Under a toy robot hangs a removable housing for its motor, spinning weight and switch. Fingers must stay out of it.

- **Datum:** z = 0 at the rim, x = 0 on the centre line, y to the rear.
- **Lid:** 42 mm wide, y = -26.5 to 24, corners of 7 mm. Its bosses, 4.6 mm across at the end, reach z = -17 at (0, -9.2) and (0, 17.2), with pilots for 2.2 mm screws. Two ribs at x = ±6.5 press on the motor's top flat from z = -2.05. Two more, at y = -21.5 and -15.5, back the switch at z = -9.05.
- **Motor:** 20.1 mm can, 15.1 mm over flats, from x = -9.2 to 15.8, axis along x at y = 4. Terminals reach x = 18.8. It gives off up to 1.4 W.
- **Weight:** sweeps a 6.3 mm radius from x = -18.2 to -12.2.
- **Switch:** 12.7 × 6.9 × 8 mm at (0, -18.5), lever downward, 4 × 3 mm and 4 mm long, travel 4 mm along x.
- **Leads:** 1.5 mm through the +x side at y = -8; 1 mm through the rear at x = 13.
- **Table:** 25 mm below the rim.
- **Load:** 3.2 N rotating at 123 Hz.
- **Number:** 1,000 a year.

Ribs, sockets and openings all face up or down, so a plain two-plate mould makes the whole housing in ABS, with 1.5 mm walls. These have 1 degree of draft and the ribs half a degree; the fence and sockets are straight, but at 3 mm high or less they still leave a polished mould.

- **Depth:** the inner floor is at z = -17, where the bosses end. The 15.1 mm motor then stands 0.15 mm into the lid's ribs, and the screws clamp it.
- **Clearance:** the weight passes 1.3 mm above the floor and 1 mm from the side wall. The underside stays more than 6 mm off the table.
- **Motor:** two cradle ribs follow the can, and a low stop at each end keeps it from creeping along x.
- **Switch:** a fence 3 mm high with 0.1 mm of play; two of the lid's ribs keep the switch down in it. The lever works in a 9 × 4 mm slot, its travel plus 0.5 mm all round.
- **Lid:** two sockets take the boss ends and place the tray.
- **Heat and fingers:** four vents, only 2 mm wide, lie beside the motor's rear end, away from the weight.
- **Leads:** rim notches shallower than the leads pinch them.

The model, in FreeCAD:

```python
"""Motor tray."""

import math

import FreeCAD as App
import Part
from FreeCAD import Vector

DECK_Z = 35  # height of the robot's deck above the table, from which the rim's height is worked out
CARD_T = 3
WIRE_D = 2.2
PEG_LEAD_IN = 0.4
SADDLE_Z = DECK_Z - CARD_T - WIRE_D / 2
BELLY_Z = SADDLE_Z - WIRE_D / 2 - CARD_T
DRAFT = 1
MOTOR_D = 20.1
MOTOR_FLATS = 15.1
MOTOR_L = 25
SWITCH_L = 12.7
SWITCH_W = 6.9
SWITCH_Y = -18.5
LEVER_L = 4
LEVER_W = 3
SWITCH_TRAVEL = 4
TRAY_W, TRAY_FRONT, TRAY_REAR, TRAY_DEPTH, TRAY_WALL, TRAY_CORNER, TRAY_EDGE = 42, -26.5, 24, 17, 1.5, 7, 2
TRAY_RIB, RIB_DRAFT, RIB_FILLET, SEAT_PLAY = 1.2, 0.5, 0.4, 0.1
MOTOR_X, MOTOR_Y = -9.2, 4  # the can's front; the weight runs 1 clear of the left wall and 1.3 clear of the floor
CRADLE_X, CRADLE_W, CRADLE_H, STOP_W, STOP_H, FENCE_H = 6.5, 26, 8, 10, 3, 3
VENT_X, VENT_YS, VENT_W, VENT_L = 13, (8.6, 13), 2, 7  # on both sides of the motor's end cap, away from the weight
RED_WAY_Y, BLACK_WAY_X, WAY_PINCH = -8, 13, 0.8  # each lead lies in a notch of the rim; the lid pinches it to 0.8 of its diameter when it meets the motor, and by NIP more when the rim closes
NIP = 0.15  # the tray's floor and the lid's ribs meet the can's flats this much before rim and bosses close, so that the screws clamp it
SCREW_HOLE = 2.5
PILOT_LEAD_IN = 0.3
SCREW_REACH = 13.2
SCREW_PLACES = [(0, MOTOR_Y + side * SCREW_REACH) for side in (-1, 1)]
SOCKET_BORE, SOCKET_D, SOCKET_H = 4.85, 7, 2.5  # sockets on the tray's floor take the bosses' ends with 0.2 of play
BASE_Z = BELLY_Z - TRAY_WALL
RIM_Z = BASE_Z - NIP
TRAY_FLOOR_Z = RIM_Z - TRAY_DEPTH
MOTOR_Z = TRAY_FLOOR_Z + MOTOR_FLATS / 2
RED_D, BLACK_D = 1.5, 1


def joined(arcs):
    """A closed wire of these arcs, with straight lines between them."""
    edges = []
    for arc, following in zip(arcs, arcs[1:] + arcs[:1]):
        edges.append(arc)
        edges.append(Part.makeLine(arc.valueAt(arc.LastParameter), following.valueAt(following.FirstParameter)))
    return Part.Wire(edges)


def rounded_rectangle(width, length, radius, centre):
    x, y = width / 2 - radius, length / 2 - radius
    corners = [(x, y), (-x, y), (-x, -y), (x, -y)]
    return joined([
        Part.makeCircle(radius, centre + Vector(cx, cy, 0), Vector(0, 0, 1), 90 * i, 90 * (i + 1))
        for i, (cx, cy) in enumerate(corners)
    ])


def slot(length, width, centre):
    reach = Vector((length - width) / 2, 0, 0)
    return joined([
        Part.makeCircle(width / 2, centre - reach, Vector(0, 0, 1), 90, 270),
        Part.makeCircle(width / 2, centre + reach, Vector(0, 0, 1), -90, 90),
    ])


def inner_edges(face):
    """The edges of a face's holes."""
    return [edge for wire in face.Wires if not wire.isSame(face.OuterWire) for edge in wire.Edges]


def drafted_block(width, y0, y1, z0, z1, draft):
    """A block of these sizes at z0, whose sides lean in by draft on the way to z1."""
    height = z1 - z0
    lean = height * math.tan(math.radians(draft))
    x, y = width / 2, (y1 - y0) / 2
    block = Part.makeWedge(-x, 0, -y, -y + lean, -x + lean, x, height, y, y - lean, x - lean)
    return block.rotated(Vector(0, 0, 0), Vector(1, 0, 0), 90).translated(Vector(0, (y0 + y1) / 2, z0))


def tray_outline(inset, z):
    centre = Vector(0, (TRAY_FRONT + TRAY_REAR) / 2, z)
    return rounded_rectangle(TRAY_W - 2 * inset, TRAY_REAR - TRAY_FRONT - 2 * inset, TRAY_CORNER - inset, centre)


def tray_block(inset, depth, edge_radius):
    """The tray's outline, drafted down to depth, with a rounded bottom edge."""
    lean = depth * math.tan(math.radians(DRAFT))
    block = Part.makeLoft([tray_outline(inset, 0), tray_outline(inset + lean, -depth)], True, True)
    return block.makeFillet(edge_radius, [e for e in block.Edges if e.CenterOfMass.z < -depth + 0.01])


def cross_rib(x, width, z0, z1):
    """A drafted rib across the motor, with its root at z0."""
    rib = drafted_block(TRAY_RIB, MOTOR_Y - width / 2, MOTOR_Y + width / 2, z0, z1, RIB_DRAFT)
    return rib.translated(Vector(x, 0, 0))


def motor_seat(axis_z):
    """The room of a 130 motor's can: tight on its flats, with play at its rounds."""
    can = Part.makeCylinder(MOTOR_D / 2 + SEAT_PLAY, MOTOR_L, Vector(MOTOR_X, MOTOR_Y, axis_z), Vector(1, 0, 0))
    corner = Vector(MOTOR_X, MOTOR_Y - CRADLE_W / 2, axis_z - MOTOR_FLATS / 2)
    return can.common(Part.makeBox(MOTOR_L, CRADLE_W, MOTOR_FLATS, corner))


floor = -TRAY_DEPTH
tray = tray_block(0, TRAY_DEPTH + TRAY_WALL, TRAY_EDGE)
tray = tray.cut(tray_block(TRAY_WALL, TRAY_DEPTH, TRAY_EDGE - TRAY_WALL))

# Two cradle ribs for the can, a stop at each of its ends, a fence round the switch and a socket for each boss
fittings = []
for side in (-1, 1):
    fittings.append(cross_rib(side * CRADLE_X, CRADLE_W, floor, floor + CRADLE_H))
    fittings.append(cross_rib(MOTOR_X + MOTOR_L / 2 + side * (MOTOR_L / 2 + SEAT_PLAY + TRAY_RIB / 2), STOP_W, floor, floor + STOP_H))

room_l, room_w = SWITCH_L + 2 * SEAT_PLAY, SWITCH_W + 2 * SEAT_PLAY
fence = Part.Face(rounded_rectangle(room_l + 2 * TRAY_RIB, room_w + 2 * TRAY_RIB, TRAY_RIB, Vector(0, SWITCH_Y, floor)))
fence = fence.extrude(Vector(0, 0, FENCE_H))
fence = fence.cut(Part.makeBox(room_l, room_w, FENCE_H, Vector(-room_l / 2, SWITCH_Y - room_w / 2, floor)))
fence_top = max(fence.Faces, key=lambda face: face.CenterOfMass.z)
fittings.append(fence.makeChamfer(PILOT_LEAD_IN, inner_edges(fence_top)))

for x, y in SCREW_PLACES:
    socket = Part.makeCylinder(SOCKET_D / 2, SOCKET_H, Vector(x, y, floor))
    socket = socket.cut(Part.makeCylinder(SOCKET_BORE / 2, SOCKET_H, Vector(x, y, floor)))
    socket_top = max(socket.Faces, key=lambda face: face.CenterOfMass.z)
    fittings.append(socket.makeChamfer(PEG_LEAD_IN, inner_edges(socket_top)))

tray = tray.multiFuse(fittings).removeSplitter()
inner_floor = max((f for f in tray.Faces if abs(f.CenterOfMass.z - floor) < 0.01), key=lambda face: face.Area)
tray = tray.makeFillet(RIB_FILLET, inner_edges(inner_floor))

cradle = Part.makeBox(2 * (CRADLE_X + TRAY_RIB), TRAY_W, 2 * TRAY_DEPTH, Vector(-CRADLE_X - TRAY_RIB, -TRAY_W / 2, -TRAY_DEPTH))
tray = tray.cut(motor_seat(MOTOR_Z - RIM_Z).common(cradle)).removeSplitter()

# Through the floor: the lever's slot, vents and screw holes
openings = [rounded_rectangle(LEVER_L + SWITCH_TRAVEL + 1, LEVER_W + 1, RIB_FILLET, Vector(0, SWITCH_Y, floor))]
for side in (-1, 1):
    for y in VENT_YS:
        openings.append(slot(VENT_L, VENT_W, Vector(VENT_X, MOTOR_Y + side * y, floor)))
for x, y in SCREW_PLACES:
    openings.append(Part.Wire(Part.makeCircle(SCREW_HOLE / 2, Vector(x, y, floor))))
tray = tray.cut([Part.Face(opening).extrude(Vector(0, 0, -TRAY_WALL)) for opening in openings])

# Notches in the rim for the black lead and the red lead
reach = TRAY_WALL + 0.8
for at, across, out, width in (
    (Vector(BLACK_WAY_X, TRAY_REAR, 0), Vector(1, 0, 0), Vector(0, 1, 0), BLACK_D),
    (Vector(TRAY_W / 2, RED_WAY_Y, 0), Vector(0, 1, 0), Vector(1, 0, 0), RED_D),
):
    depth = WAY_PINCH * width - NIP
    centre = at - out * reach + Vector(0, 0, width / 2 - depth)
    side = across * (width / 2)
    up = Vector(0, 0, width)
    bottom = Part.Arc(centre - side, centre - up * 0.5, centre + side).toShape()
    sides = Part.makePolygon([centre + side, centre + side + up, centre - side + up, centre - side])
    notch = Part.Face(Part.Wire([bottom] + sides.Edges)).extrude(out * (2 * reach))
    tray = tray.cut(notch)

result = tray.removeSplitter()
Part.show(result)
```
